In a changeover switch, a main shaft turns a row of contact rotors at right angles to it, but only over part of its travel. For the rest, the rotors must be locked. This is the gear on the rotors' side.

- Mating pinion: mitre gear, module 2, 12-tooth pitch, 20° pressure angle. It has one tooth; elsewhere it is a plain cone, 1 mm below its pitch cone. The axes cross at the datum.
- Rotor travel: 56°, from open to closed. Stops in the poles catch the rotors 2° beyond either end.
- Case wall: from 16 to 18.5 mm along the rotors' axis, with a 24.2 mm hole that carries this gear.
- First rotor: drives through a 14 mm square peg with 2 mm corners, which reaches 6 mm in from the wall's outer face. Its end has a 1.2 mm chamfer and its root a 0.8 mm fillet. With the contacts closed, two of its flats lie square to the pinion's axis.
- Torque: 2.5 N m as the contacts close. Greased.
- 2,000 a year.

Two teeth are enough. The pinion's single tooth enters the gap between them and turns the wheel. Once it has left, the gap lies 37° from the line of centres, with both teeth on the same side of that line, at 22° and 52°. If the wheel tries to turn toward closed, the nearer tooth meets the plain cone within about 2°. The other way the teeth don't hold it: there the rotors' stops do.

A hob can't cut two teeth that stand alone on a disc, so the part is metal injection moulded, with the square socket formed in the same shot. The teeth are then case-hardened.

A 24 mm journal runs in the case's hole. Behind the teeth, a disc of 30 mm, 2.1 thick, bears on the wall's inside with 0.05 mm of play. A groove at the journal's root keeps a fillet from riding on the hole's edge.

The socket is 14.1 mm square and 6.1 deep, with about 2.5 mm of steel left under its middle. Between its corners and the wheel's own cone beside the teeth, only 0.6 mm is left; the peg's chamfer keeps it from bearing there. At a mean radius of 10.2 mm, 2.5 N m puts 245 N on a tooth 5.1 mm wide: roughly 95 MPa.

The part in build123d (millimetres):

```python
"""Bevel wheel. Two teeth on a disc, whose journal runs in the case's wall."""

import math
from build123d import *

DRAFT = 0.5
WALL = 2.5
INSIDE_R = 0.7
MECH = 37
JOURNAL_D = 24
ROTOR_SQUARE = 14
ROTOR_PEG = 6
PEG_CORNER, PEG_ROOT, PEG_CHAMFER = 2, 0.8, 1.2
GEAR_M = 1.5
BACKLASH = 0.08
MITRE_M = 2
MITRE_Z = 12
MITRE_BACKLASH = 0.15
MITRE_FLOOR = -1.5
WHEEL_GAP = -19
BEVEL_INNER = 0.7
WHEEL_D, WHEEL_T, WHEEL_BACK = 30, 2.1, MECH / 2 - WALL - 0.05
FLIP = Rot(180, 0, 0)


def level(z):
    return Plane.XY.offset(z)


def panel(size, beyond, r):
    """A rounded rectangle that reaches so far beyond a size all round."""
    with BuildSketch() as s:
        RectangleRounded(size[0] + 2 * beyond, size[1] + 2 * beyond, r)
    return s.sketch


def outline(points):
    """A polygon that faces +z, whichever way its corners run."""
    area = sum(p[0] * q[1] - q[0] * p[1] for p, q in zip(points, points[1:] + points[:1]))
    with BuildSketch() as s:
        Polygon(*(points if area > 0 else points[::-1]), align=None)
    return s.sketch


def dots(places, d):
    with BuildSketch() as s:
        with Locations(*places):
            Circle(d / 2)
    return s.sketch


def polar(r, degrees):
    return (r * math.cos(math.radians(degrees)), r * math.sin(math.radians(degrees)))


def tooth_gap(teeth, m=GEAR_M, backlash=BACKLASH):
    """The gap between two involute teeth of 20 degrees, on the x axis."""
    alpha = math.radians(20)
    pitch = m * teeth / 2
    base, root, tip = pitch * math.cos(alpha), pitch - 1.25 * m, pitch + 1.15 * m

    def flank(r):
        roll = math.acos(min(base / r, 1))
        return polar(r, math.degrees(math.pi / 2 / teeth + backlash / 2 / pitch + math.tan(roll) - roll - math.tan(alpha) + alpha))

    start = max(base, root + 0.1 * m)
    side = [flank(start + (tip - start) * k / 4) for k in range(5)]
    foot = flank(root)
    with BuildSketch() as s:
        with BuildLine():
            Spline(*[(x, -y) for x, y in side])
            Line((side[-1][0], -side[-1][1]), side[-1])
            Spline(*side[::-1])
            Polyline(side[0], foot, (foot[0], -foot[1]), (side[0][0], -side[0][1]))
        make_face()
    return s.sketch


def rotor_square(beyond=0):
    return panel((ROTOR_SQUARE, ROTOR_SQUARE), beyond, PEG_CORNER + beyond)


def peg_socket(deep):
    """The room for a rotor's peg, from its mouth at z = 0."""
    with BuildPart() as p:
        extrude(rotor_square(0.05), deep, taper=DRAFT)
        chamfer(p.edges().group_by(Axis.Z)[-1], PEG_CHAMFER)
        extrude(rotor_square(0.05 + PEG_ROOT), PEG_ROOT + 0.2, taper=45)
    return p.part


def back_cone(height):
    """A point of a mitre gear's back cone, so many modules over its pitch circle, as (r, z)."""
    return MITRE_M * (MITRE_Z / 2 + height / math.sqrt(2)), MITRE_M * (MITRE_Z / 2 - height / math.sqrt(2))


def mitre_gear(teeth, middle, rim, back):
    """An intermittent one, the cone's apex at the origin: so many teeth about their middle, and for the rest a plain cone, rim modules over the pitch cone.

    back: the height of its flat back.
    """
    pitch, inner = 360 / MITRE_Z, BEVEL_INNER
    first = middle - teeth * pitch / 2

    def blank(height):
        tip, root = back_cone(height), back_cone(MITRE_FLOOR)
        face = [(0, inner * root[1]), (inner * root[0], inner * root[1]), (inner * tip[0], inner * tip[1]), tip]
        return Plane.XZ.rotated((0, 0, first)) * outline([*face, (tip[0] + 0.05, back), (0, back)])

    with BuildPart() as gap:
        loft([Plane((0, 0, k * MITRE_M * MITRE_Z), (1, 0, -1), (1, 0, 1)) * tooth_gap(MITRE_Z * math.sqrt(2), k * MITRE_M, k * MITRE_BACKLASH) for k in (inner - 0.06, 1.2)], ruled=True)
    with BuildPart() as p:
        revolve(blank(rim), Axis.Z)
        revolve(blank(1), Axis.Z, teeth * pitch)
        with PolarLocations(0, teeth + 1, first, teeth * pitch, endpoint=True):
            add(gap.part, mode=Mode.SUBTRACT)
    return p.part


back = WHEEL_BACK
with BuildPart() as p:
    add(mitre_gear(2, WHEEL_GAP, -1.35, back - 1))
    extrude(level(back) * dots([(0, 0)], WHEEL_D), -WHEEL_T)
    extrude(level(back) * dots([(0, 0)], JOURNAL_D), MECH / 2 - back)
    with Locations((0, 0, back)):  # a relief at the journal's root
        Torus(JOURNAL_D / 2 + INSIDE_R, INSIDE_R, mode=Mode.SUBTRACT)
    add(Pos(0, 0, MECH / 2) * FLIP * peg_socket(ROTOR_PEG + 0.1), mode=Mode.SUBTRACT)

result = p.part
```
